A wheel arm on a small indoor robot swings 5.6 degrees up and down in a fork; design the pin it swings on.

Taking the fork's outer face as zero, the fork is 58 mm across, with two cheeks 12.8 mm thick and holes reamed to 10 mm. The arm between them has two dry plain bushes of 10 mm bore, their middles 23 mm apart and centred in the fork.

The wheel stands 58 mm to one side of the arm's middle. At worst it carries the robot's whole weight, 540 N, so the bushes load the pin with a couple of 31 N m and a straight lift of 170 N. The floor below is wet-mopped, and nobody will oil the joint. A technician must be able to draw the pin out toward the fork's outer face. We build 600 a year.

The couple decides the strength. Cheek middles 45.2 mm apart answer 31 N m with about 690 N each, and half the lift adds 85 N, 11.1 mm from the bush's middle. That bends the pin with 8.6 N m, or about 89 MPa on a 10 mm diameter, which is modest for stainless steel. Stainless also keeps a clean running surface for dry bushes on a wet floor.

The shank is 9.97 mm, a close running fit in the 10 mm holes. A head 14 mm across and 3 mm thick stops it at the outer face. At the other end a groove 8 mm in diameter takes a standard E-clip. It starts 58.6 mm from the head, which leaves 0.6 mm beyond the 58 mm fork. The clip comes off by hand tool and the pin draws outward.

A 0.8 mm chamfer leads the pin through the bushes. Head, shank and groove are turned from bar in one set-up, and a centre hole supports the free end.

CAD program (build123d, mm):

```python
"""Pivot pin."""

import math
from build123d import *

def tan(degrees):
    return math.tan(math.radians(degrees))


PIN_D = 10
PIN_PLAY = 0.03
PIN_HEAD, PIN_L, CENTRE_DEPTH, CLIP_GROOVE, CLIP_AT = (14, 3), 63, 2, (8, 1.1), 58.6  # DIN 6799 size 8
LEAD_IN = 0.8
LOW = (Align.CENTER, Align.CENTER, Align.MIN)
HIGH = (Align.CENTER, Align.CENTER, Align.MAX)


def turned(*points):
    """Half a section for a revolve about z, from its corners as radius, height."""
    with BuildSketch(Plane.XZ) as section:
        with BuildLine():
            Polyline(*points, close=True)
        make_face()
    return section.sketch


with BuildPart() as pin:
    Cylinder(PIN_HEAD[0] / 2, PIN_HEAD[1], align=LOW)
    Cylinder((PIN_D - PIN_PLAY) / 2, PIN_L, align=HIGH)
    chamfer(pin.edges().sort_by(Axis.Z)[0], LEAD_IN)
    revolve(turned((0, -PIN_L), (CENTRE_DEPTH * tan(30), -PIN_L), (0, CENTRE_DEPTH - PIN_L)), mode=Mode.SUBTRACT)  # centre hole
    revolve(turned((CLIP_GROOVE[0] / 2, -CLIP_AT), (PIN_D, -CLIP_AT), (PIN_D, -CLIP_AT - CLIP_GROOVE[1]), (CLIP_GROOVE[0] / 2, -CLIP_AT - CLIP_GROOVE[1])), mode=Mode.SUBTRACT)

result = pin.part
```
